A slicing head carries its knife motor behind a mounting plate. The motor needs a cover that keeps fat and wash water off and comes away for repairs.

Datum: the motor's axis at the mounting plate's rear face. Sizes in mm.

- Bearing housing: 76 across, to 40 behind the datum. Motor: 57 across, ending 130 behind it.
- A tray below is 93 wide. Its underside is 48 below the axis and its rear end 142.5 behind the datum. Its floor leaves four gaps 9 wide: one along each side over the first 35 behind the datum, and one 26 long at each rear corner.
- A removable blade guard sits over the plate and reaches 4 behind the datum, above the cover.
- The tray has M4 threads 34 below the axis: two in each side, 47 and 122 behind the datum, and one in the middle of the rear end.
- A round cable socket with a 16 mm thread must sit in the left wall, 14 behind the datum and 22 below the axis.
- The head moves up and down at 500 mm/s.
- 120 a year.

The tray closes most of the bottom, so the cover is a box open below and toward the mounting plate. Spray from below can still get in by the tray's four gaps, so the tray's designer is asked to close them with sheet, welded in flush: two pieces 9 x 35 mm and two 9 x 26 mm. A hose from above or from the side also drives water through the 0.5 mm slit between the cover's front edge and the plate. Once the cover is on, this slit is sealed with a bead of food-grade silicone, which is cut for repairs. The bead runs on along the cover's lower edge, where the play round the tray would let spray in from below. The cover drops on from above, with the blade guard off.

It is folded from 1.52 mm 304 sheet. The rear corners are relieved for the bends, and their edges meet for welding. These seams don't close the reliefs: alone, they would leave a hole about 4 mm square in each top rear corner, and water would get in from above. Both holes are therefore filled with weld and ground flush. Outside it is 97 mm wide, 92 mm high and 144 mm long. That leaves 4.5 mm over the bearing housing and 13 mm behind the motor.

The side and rear walls overlap the tray down to its underside, so water runs off outside. Folded sheet varies by some tenths, so a cover just as wide inside as the tray, 92.96 mm, with its rear wall against the tray's end, might jam. This one therefore has 0.5 mm of play on each side and behind, and is 93.96 mm wide inside. Five 4.5 mm holes match the tray's M4 threads, low on the walls where little water gets in.

The socket sits in a 16.2 mm hole in the left wall. The motor's lead therefore needs enough slack to let the cover lift.

The model, in build123d:

```python
"""Motor cover. The origin is 38 in front of the brief's datum and 44 above it, level with the cover's top; +Y points forward, from the motor to the plate."""

from build123d import *

SKIN = 1.52
SHEET = 1.9
BRACKET = 3.04
BEND_R = {SKIN: 2, SHEET: 2, BRACKET: 4}
RELIEF, CORNER_GAP = 2, 0.2
CLEAR = {3: 3.4, 4: 4.5, 5: 5.5, 6: 6.6, 8: 9, 10: 11}
HEAD_PLATE_Y = -38
HOOD_HALF, HOOD_Z, HOOD_END, HOOD_SCREW_Z = 48, (-48, 44), -182, -34
HOOD_SCREW_Y = (-85, -160)
HOOD_SOCKET = (-52, -22)
SOCKET_D = 16
TRAY_PLAY = 0.5  # the cover's room on each side of the tray and behind it
WAYS = {"+X": (1, 0, 0), "-X": (-1, 0, 0), "+Y": (0, 1, 0), "-Y": (0, -1, 0), "+Z": (0, 0, 1), "-Z": (0, 0, -1)}


def outline(corners):
    """A polygon; a third number rounds that corner."""
    with BuildSketch() as sketch:
        Polygon(*[corner[:2] for corner in corners], align=None)
        for u, v, radius in (corner for corner in corners if len(corner) == 3):
            fillet(sketch.vertices().sort_by_distance((u, v, 0))[0], radius)
    return sketch.sketch


def oblong(width, height, points=((0, 0),), radius=0):
    with BuildSketch() as sketch:
        with Locations(*points):
            RectangleRounded(width, height, radius) if radius else Rectangle(width, height)
    return sketch.sketch


def span(u0, u1, v0, v1, radius=0):
    return oblong(abs(u1 - u0), abs(v1 - v0), [((u0 + u1) / 2, (v0 + v1) / 2)], radius)


def circles(d, points=((0, 0),)):
    with BuildSketch() as sketch:
        with Locations(*points):
            Circle(d / 2)
    return sketch.sketch


def folded(path, gauge):
    """The section of a bent sheet whose metal lies to the left of the path."""
    points = [Vector(*point) for point in path]
    ways = [(b - a).normalized() for a, b in zip(points, points[1:])]
    near, far = [], []
    for point, before, after in zip(points, ways[:1] + ways, ways + ways[-1:]):
        mitre = Vector(-before.Y - after.Y, before.X + after.X) / (1 + before.dot(after))
        turn, inner = before.cross(after).Z, BEND_R[gauge]
        radii = [(), ()] if abs(turn) < 1e-6 else [(inner + gauge,), (inner,)][::1 if turn > 0 else -1]
        near.append((point.X, point.Y, *radii[0]))
        far.append((point.X + mitre.X * gauge, point.Y + mitre.Y * gauge, *radii[1]))
    return outline(near + far[::-1])


def both_sides(right):
    """A path from left to right, from its right half."""
    return [(-u, *rest) for u, *rest in right[::-1]] + list(right)


def moved(points, du, dv):
    return [(u + du, v + dv) for u, v in points]


def across(axis, level):
    return {"X": Plane.YZ.offset(level), "Y": Plane.XZ.offset(-level), "Z": Plane.XY.offset(level)}[axis]


def pad(axis, start, end, sketch, mode=Mode.ADD):
    extrude(across(axis, min(start, end)) * sketch, amount=abs(end - start), dir=WAYS["+" + axis], mode=mode)


def cut(axis, start, end, sketch):
    pad(axis, start, end, sketch, Mode.SUBTRACT)


def holes(axis, start, end, d, points=((0, 0),)):
    cut(axis, start, end, circles(d, points))


def setback(gauge):
    return BEND_R[gauge] + gauge


def channel(half, rim, gauge):
    """A U with its back on v = 0 and its legs up to rim, which may be negative."""
    return folded(both_sides([(half, 0), (half, rim)])[::1 if rim > 0 else -1], gauge)


HOOD_SCREWS = [(y, HOOD_SCREW_Z) for y in HOOD_SCREW_Y]

half, end = HOOD_HALF + TRAY_PLAY, HOOD_END - TRAY_PLAY
inset, drop, root = setback(SKIN) + RELIEF, HOOD_Z[0] - HOOD_Z[1], -setback(SKIN)
reach = half - SKIN - CORNER_GAP
weld = 0.1 - root  # from the outer faces to the middle of each corner's weld
with BuildPart() as cover:
    pad("Y", end + inset, HEAD_PLATE_Y - 0.5, channel(half, drop, SKIN))  # a bead of silicone seals the slit to the plate
    pad("X", inset - half, half - inset, folded([(end + 20, 0), (end, 0), (end, drop)], SKIN))
    pad("Y", end, end + SKIN, span(-reach, reach, root, drop))
    for side in (-1, 1):
        pad("X", side * half, side * (half - SKIN), span(end + SKIN + CORNER_GAP, end + 20, root, drop))
        with Locations((side * (half - weld), end + weld, -weld)):
            Sphere(-root)  # the weld that fills the corner's relief
    holes("X", -half, half, CLEAR[4], moved(HOOD_SCREWS, 0, -HOOD_Z[1]))
    holes("Y", end, end + SKIN, CLEAR[4], [(0, HOOD_SCREW_Z - HOOD_Z[1])])
    holes("X", -half, 0, SOCKET_D + 0.2, moved([HOOD_SOCKET], 0, -HOOD_Z[1]))

result = cover.part
```
